The forearm of a small robot arm has a printed shell on each side. Two screws hold each shell, in the floor of a shallow recess. A trim piece must hide them and still let a student reach them.

- Recess: 1 mm deep, flat floor, corners of 2 mm radius. Its corner points, from the elbow's axis with x along the forearm and y up: (−143, 18), (−76, 18), (−72, 28.5), (−143, 28.5).
- The screw heads are flush with the floor, at (−132, 23) and (−86, 23).
- The recess on the other side of the arm is its mirror image.
- No screws or clips visible, and nothing proud of the shell.
- It comes off by hand and goes back on. It carries no load.
- Ten a year.

With no load to carry, this is a strip of sheet. I mill it from 0.8 mm ABS, which needs no mould at ten a year and is stiff enough to peel off in one piece. A laser would melt the edge of ABS and give off hydrogen cyanide.

The recess is 1 mm deep, so 0.2 mm is left for adhesive tape and the face ends flush with the shell. The tape also avoids any hole or clip in the strip.

The outline follows the recess with a gap of 0.25 mm all round. That takes up the unevenness of a printed and painted edge, and leaves a line that a blade can enter to lift the strip. The corners follow at 1.75 mm radius. Both faces are alike, so turning the strip over gives the mirror image, and one part fits both sides of the arm.

The 0.25 mm gap is too narrow for a fingernail, and with the gap alone only a blade would lift the strip. So its upper edge has a notch 16 mm wide and 4 mm deep, midway between the screws. It ends 15 mm short of each screw's centre and leaves both hidden. No tape goes behind the notch, on the 6 mm of strip that is left below it. The notch's edge is filed to a 0.35 mm bevel on both faces. With the 0.2 mm left for the tape, that opens 0.55 mm above the recess's floor, and a nail, about 0.5 mm thick, gets under it. A bevel on the taped face alone would tie each strip to one side of the arm.

The model, in build123d:

```python
"""Fore panel."""

from functools import cache
from build123d import *

DISC_T = 0.8
FORE_PANEL = [(-143, 18), (-76, 18), (-72, 28.5), (-143, 28.5)]
NAIL_NOTCH, NAIL_NOTCH_AT, NAIL_BEVEL = (16, 4), (-109, 28.25), 0.35  # width and depth; on the strip's upper edge, midway between the screws
UP = (0, 0, 1)


def polygon(points, plane=Plane.XY, rounding=0):
    with BuildSketch(plane) as sketch:
        with BuildLine():
            FilletPolyline(*points, radius=rounding, close=True) if rounding else Polyline(*points, close=True)
        make_face()
    return sketch.sketch


def side_panel(points):
    with BuildPart() as panel:
        with BuildSketch():
            add(polygon(points, rounding=2))
            offset(amount=-0.25)
        extrude(amount=DISC_T, dir=UP)
    return panel.part


@cache
def make_fore_panel():
    """A fingernail lifts it at the notch, which is bevelled on both faces, so that the strip fits either side of the arm. No tape goes behind the notch"""
    width, depth = NAIL_NOTCH
    with BuildPart() as panel:
        add(side_panel(FORE_PANEL))
        with BuildSketch():
            with Locations(NAIL_NOTCH_AT):
                RectangleRounded(width, 2 * depth, 2)
        extrude(amount=DISC_T, dir=UP, mode=Mode.SUBTRACT)
        chamfer(panel.edges().filter_by(Axis.X).group_by(Axis.Y)[1], NAIL_BEVEL)
    return panel.part


result = make_fore_panel()
```
